A small oil reserve makes up for warmth, cold and seepage in the hydraulic lock of a prosthetic ankle, and this piston parts its oil from the air. It runs in an 8 mm bore with a flat roof, 14.4 mm from the end of a screwed plug; the first 3.7 mm above the plug are wider. It has to sweep at least 0.3 ml. A coil spring of 5.6 mm outside diameter pushes it from the plug's side with 10 to 25 N against oil at 2 to 5 bar, and a 6.2 × 1 mm rubber ring seals it; that ring must never pass the 1 mm oil port in the bore's side, centred 0.6 mm below the roof. It creeps rather than moves, between -10 and 50 °C, and 1,500 are made each year.

With a few bar and hardly any motion, low drag matters more than strength, because the spring has only 10 N left at the end of its way. I turn the piston from acetal, which slides easily in the bore and won't score it.

Its length follows from the bore: 14.4 mm less 7.4 mm leaves a stroke of 7 mm, or 0.35 ml. The diameter is 7.96 mm.

The ring's groove is 0.75 mm deep from the bore wall and 1.4 mm wide, which squeezes the cord by about a quarter. It ends 1.1 mm below the crown, so with the piston against the roof the groove stops level with the port's lower edge.

A pocket, 5.8 mm wide and 4.3 mm deep, takes the spring, so that it costs none of the stroke. It stops 0.6 mm before the groove, so the two never thin the same wall.

CAD program (FreeCAD, mm):

```python
"""Reserve piston."""

import FreeCAD as App
import Part
from FreeCAD import Vector

SMALL_GROOVE_W = 1.4
SMALL_GROOVE_DEPTH = 0.75
LEAD_IN = 0.4
RESERVE_D = 8
RESERVE_PISTON_L, RESERVE_SEAL_Z, RESERVE_POCKET_D, RESERVE_POCKET_L = 7.4, 5.6, 5.8, 4.3
RUN_PLAY = 0.04


def outline(corners):
    """A face in the XZ plane through corners (u, v)."""
    points = [Vector(u, 0, v) for u, v in corners]
    return Part.Face(Part.makePolygon(points + points[:1]))


def groove(outer, root, middle, width):
    """The corners of a groove in a turned outline that runs toward +z."""
    return [(outer, middle - width / 2), (root, middle - width / 2), (root, middle + width / 2), (outer, middle + width / 2)]


def reserve_piston_profile():
    land, end, c = (RESERVE_D - RUN_PLAY) / 2, RESERVE_PISTON_L, LEAD_IN
    return [(0, 0), (land, 0), *groove(land, RESERVE_D / 2 - SMALL_GROOVE_DEPTH, RESERVE_SEAL_Z, SMALL_GROOVE_W), (land, end - c), (land - c, end), (0, end)]


piston = outline(reserve_piston_profile()).revolve(Vector(0, 0, 0), Vector(0, 0, 1), 360)
piston = piston.cut(Part.makeCylinder(RESERVE_POCKET_D / 2, RESERVE_POCKET_L))

result = piston
Part.show(result)
```
